- The last turning piece of a robot arm. Tools bolt to it.
- Tool side, toward -z: ISO 9409-1-50-4-M6, so four M6 on a 50 circle, pilot bore 31.5, and a 6 mm dowel on the same circle.
- Datum: z 0 is the seam with the joint's housing, 82 across.
- Reducer output: 47 across, face at z 1, eight M3 threads on a 40 circle, half a pitch from the dowel. The reducer's fixed body, 54 across, starts at z 4.
- A shaft seal's lip runs on 70 mm, between z 1.5 and 4.5.
- A cable tube of 11.11 mm is bonded in the centre.
- Peak torque 36 N m; tool and box weigh 5.5 kg.
- One per robot, 40 a year.

Seal, pilot and reducer seat must run true to one another, so this is a turned part in 6061, with the holes added on the mill.

The back has a seat of 47.04 mm, 2 mm deep, for the reducer's output. Round it the metal stops at z 3, 1 mm short of the fixed body. The 70 mm seal land reaches z 5.

On the tool side a 63 mm boss stands out to z -9. That depth gives each M6 7.5 mm of thread over a blind core hole, so no M6 thread opens into the joint. The core holes end 0.5 mm under the reducer's seat and are finished flat with an end mill: a 118 degree drill point would break through the seat's edge by 0.1 mm. The dowel hole is blind too, 8 mm deep: right through, it would open into the joint inside the seal, and only the dowel would keep dirt out and grease in. It ends 2 mm under the seat, which leaves room for a plain drill point. The eight M3 screws go in from the tool's side, in counterbores 5 mm deep, and hide under the tool. They clamp a 5 mm web and share 36 / (8 x 0.02) = 225 N each at peak torque. Half a pitch off, they miss the M6 holes and the dowel.

The model, in CadQuery:

```python
"""Small tool flange."""

import cadquery as cq

PITCH = {2.5: 0.45, 3: 0.5, 4: 0.7, 5: 0.8, 6: 1, 8: 1.25, 10: 1.5, 12: 1.75, 16: 2}  # ISO 261, coarse
CLEAR = {2.5: 2.9, 3: 3.4, 4: 4.5, 5: 5.5, 6: 6.6, 8: 9}  # ISO 273, medium
CAP_HEAD = {2.5: 4.5, 3: 5.5, 4: 7, 5: 8.5, 6: 10, 8: 13}  # ISO 4762
EDGE = 0.5  # lead-in chamfer of turned pieces
SLIP = 0.04
BOND = 0.06


class TOOL_FLANGE:  # ISO 9409-1-50-4-M6
    d, face, pcd, pilot, pin = 63, 9, 50, 31.5, 6


class SMALL:
    od, rim, web, lip = 82, 3, 4, 70
    screw, bolts, gear_body = 3, 8, 54
    out_d, out_pcd, duct = 47, 40, 11.112


OUTPUT_Z = 1

j, face = SMALL, -TOOL_FLANGE.face
pilot_r, tool_r = TOOL_FLANGE.pilot / 2, TOOL_FLANGE.d / 2
rim_r, lip_r = j.od / 2, j.lip / 2
gear_r = j.gear_body / 2 + 1
out_r = (j.out_d + SLIP) / 2
duct_r = (j.duct + BOND) / 2

profile = [
    (pilot_r + EDGE, face), (tool_r - EDGE, face), (tool_r, face + EDGE), (tool_r, -j.rim),
    (rim_r - EDGE, -j.rim), (rim_r, -j.rim + EDGE), (rim_r, -EDGE), (rim_r - EDGE, 0),
    # seal land, pilot and the cable tube's seat
    (lip_r, 0), (lip_r, 5 - EDGE), (lip_r - EDGE, 5),
    (gear_r + EDGE, 5), (gear_r, 5 - EDGE), (gear_r, OUTPUT_Z + 2),
    (out_r + EDGE, OUTPUT_Z + 2), (out_r, OUTPUT_Z + 2 - EDGE), (out_r, OUTPUT_Z),
    (duct_r + EDGE, OUTPUT_Z), (duct_r, OUTPUT_Z - EDGE),
    (duct_r, -j.web + EDGE), (duct_r + EDGE, -j.web),
    (pilot_r, -j.web), (pilot_r, face + EDGE),
]
flange = cq.Workplane("XZ").polyline(profile).close().revolve(360, (0, 0), (0, 1))

# output screws, heads sunk to the web
flange = (
    flange.faces("<Z").workplane(origin=(0, 0, 0))
    .polarArray(j.out_pcd / 2, 180 / j.bolts, 360, j.bolts)
    .cboreHole(CLEAR[j.screw], CAP_HEAD[j.screw] + 1, -face - j.web)
)

# blind M6 threads, over core holes that leave room for the tap
flange = (
    flange.faces("<Z").workplane(origin=(0, 0, 0))
    .polarArray(TOOL_FLANGE.pcd / 2, 45, 360, 4)
    .cboreHole(6 - PITCH[6], 6, 7.5, 7.5 + 2 * PITCH[6])
)

flange = (
    flange.faces("<Z").workplane(origin=(0, 0, 0))
    .pushPoints([(TOOL_FLANGE.pcd / 2, 0)])
    .hole(TOOL_FLANGE.pin, 8)  # blind, so that the joint stays sealed
)

result = flange
```
